First gear of a small planetary gearbox in a toy's motor unit. It sits on the shaft of a bought DC motor and drives three acetal planets.

The planets have 15 teeth of module 0.4 at 20 degrees and are 3 mm wide. Their centres run 5.4 mm from the shaft's axis. The shaft is 2 mm in diameter with a flat that leaves 1.5 mm. Measured from the face of the planets' carrier, the planets start at 0.1 mm and the nose of the motor stands at 3.2 mm. Nothing may touch that nose.

It turns at 6,000 rpm and must pass on 3 mN m at stall, in grease. The gearbox is welded shut, so the gear must stay put for the life of the toy. One per kit, 20,000 a year.

With the planets' centres 5.4 mm out, the tooth counts must add up to 2 x 5.4 / 0.4 = 27, so the pinion gets 12. I mould it in nylon, which runs well against acetal planets.

Its width is the real choice. At the planets' full 3 mm, it would end 0.1 mm from the motor's nose, and the gate on that face can leave a mark of up to 0.5 mm. At 2.4 mm the gap is 0.7 mm. The load allows it: 3 mN m at a pitch radius of 2.4 mm is 1.25 N, shared by three planets.

The bore is 1.96 mm, a press fit on the 2 mm shaft, and its flat is 0.02 mm tight as well. The flat carries the torque, so the drive does not rely on friction that creep would loosen. Only the gear's place along the shaft does, and straight teeth hardly push that way. Between bore and tooth roots, 0.92 mm of wall remains.

The model, in CadQuery:

```python
"""Pinion. z = 0 is its end toward the planets' carrier, 0.1 mm from the carrier's face; the motor lies toward +Z."""

import math
import cadquery as cq

PRESSURE_ANGLE = 20
FINE_MODULE = 0.4
SUN_TEETH = 12
FINE_BACKLASH = 0.07
PINION_WIDE = 2.4  # narrower than the planets, so that its gate's vestige clears the can
SHAFT = 2
SHAFT_FLAT = 1.5


def polar(r, degrees):
    return r * math.cos(math.radians(degrees)), r * math.sin(math.radians(degrees))


def toothed(count, flank):
    """A gear's outline with a tooth on X. flank: (radius, half angle) at the root, at the involute's start, at the pitch and at the tip."""
    outline = cq.Workplane("XY").moveTo(*polar(flank[0][0], -flank[0][1]))
    for n in range(count):
        turn = 360 * n / count
        rise, fall = ([polar(r, turn + way * half) for r, half in flank] for way in (-1, 1))
        outline = (
            outline.lineTo(*rise[1])
            .threePointArc(rise[2], rise[3])
            .lineTo(*fall[3])
            .threePointArc(fall[2], fall[1])
            .lineTo(*fall[0])
            .lineTo(*polar(flank[0][0], turn + 360 / count - flank[0][1]))
        )
    return outline.close()


def half_angle(module, count, r, thinned):
    """Half the angle that an involute tooth takes up at radius r."""
    pressure = math.radians(PRESSURE_ANGLE)
    roll = math.acos(min(1, module * count / 2 * math.cos(pressure) / r))
    return math.degrees((math.pi / 2 - thinned / module) / count + math.tan(pressure) - pressure - math.tan(roll) + roll)


def involute(module, count, thinned, addendum=1.0, dedendum=1.25):
    pitch = module * count / 2
    root, base = pitch - dedendum * module, pitch * math.cos(math.radians(PRESSURE_ANGLE))
    radii = [root, base, pitch, pitch + addendum * module]
    return [(r, half_angle(module, count, r, thinned)) for r in radii]


def flatted(less=0):
    """The section of the motor's shaft, with its flat toward X."""
    r = (SHAFT - less) / 2
    flat = SHAFT_FLAT - (SHAFT + less) / 2
    half = math.sqrt(r**2 - flat**2)
    return cq.Workplane("XY").moveTo(flat, half).threePointArc((-r, 0), (flat, -half)).close()


gear = toothed(SUN_TEETH, involute(FINE_MODULE, SUN_TEETH, FINE_BACKLASH, 0.9)).extrude(PINION_WIDE)
result = gear.cut(flatted(0.04).extrude(PINION_WIDE))  # pressed on; the flat carries the torque
```
